Each arm of our delivery drone folds, and its cable bundle moves a little every time. I need something that holds the bundle just inside the fold, so that the movement never reaches the plugs on the circuit board.

What is there: an upright round post, 6 mm in diameter, near each arm. The bundle is 7.2 mm across, made of soft silicone leads that can be fed in one by one. It runs level, square to the post, and passes beside it. How close is up to you. The leads are already plugged at one end when they are fitted, so they can't be threaded through a closed hole.

Loads are only the tug of the cable and flight vibration. It sits inside the frame, from -20 to 55 °C. We need 600 a year.

The piece has to join an upright post to a level bundle and open for leads that are already plugged. That means two bores square to each other, one of them split.

I print it in PA12 from nylon powder. The crossed bores need no tool, 600 a year doesn't justify a mould, and nylon is springy enough for a jaw.

- **Collar:** 6.3 mm bore for the 6 mm post, 7.2 mm tall, with a 1.3 mm wall. The 0.3 mm of play leaves room for glue.
- **Jaw:** 7.2 mm bore, the bundle's own size, 6 mm long, also with a 1.3 mm wall that can flex. With no squeeze on the bundle it only guides it, and alone it lets a tug slide the leads through to the plugs. So each clip gets two 2.5 mm cable ties once the leads are in, pulled tight round the bundle, one against each end of the jaw, with their heads away from the post. A tie is about 1 mm thick, so its ring is wider than the bore and stops at the jaw, whichever way the cable is tugged. That takes 1,200 ties a year.
- **Mouth:** 3 mm wide, on the side away from the post. Soft leads squeeze in singly, but the whole bundle can't come out.
- **Spacing:** the axes lie 8.15 mm apart, which leaves a 1.4 mm web between the bores.

The model, in FreeCAD:

```python
"""Harness clip. A collar on a spacer post, with a sprung jaw that guides an arm's harness. A cable tie against each end of the jaw keeps the harness from sliding."""

import FreeCAD as App
import Part
from FreeCAD import Vector

PRINT_PLAY = 0.3
POST_D = 6
BUNDLE_D = 7.2
CLIP_WALL = 1.4
CLIP_REACH = (POST_D + BUNDLE_D + PRINT_PLAY) / 2 + CLIP_WALL
ASTERN = Vector(1, 0, 0)


def boss(d, at, along, length):
    """A round boss."""
    return Part.makeCylinder(d / 2, length, at, along)


base = Vector(0, 0, -BUNDLE_D / 2)
jaw = Vector(-POST_D / 2, CLIP_REACH, 0)

clip = Part.makeCylinder(CLIP_REACH - BUNDLE_D / 2 - 0.1, BUNDLE_D, base)
clip = clip.fuse(boss(BUNDLE_D + 2 * CLIP_WALL - 0.2, jaw, ASTERN, POST_D))
clip = clip.cut(boss(BUNDLE_D, jaw, ASTERN, POST_D))
clip = clip.cut(Part.makeCylinder((POST_D + PRINT_PLAY) / 2, BUNDLE_D, base))
clip = clip.cut(Part.makeBox(POST_D, BUNDLE_D, 3, Vector(-POST_D / 2, CLIP_REACH, -1.5)))

result = clip.removeSplitter()
Part.show(result)
```
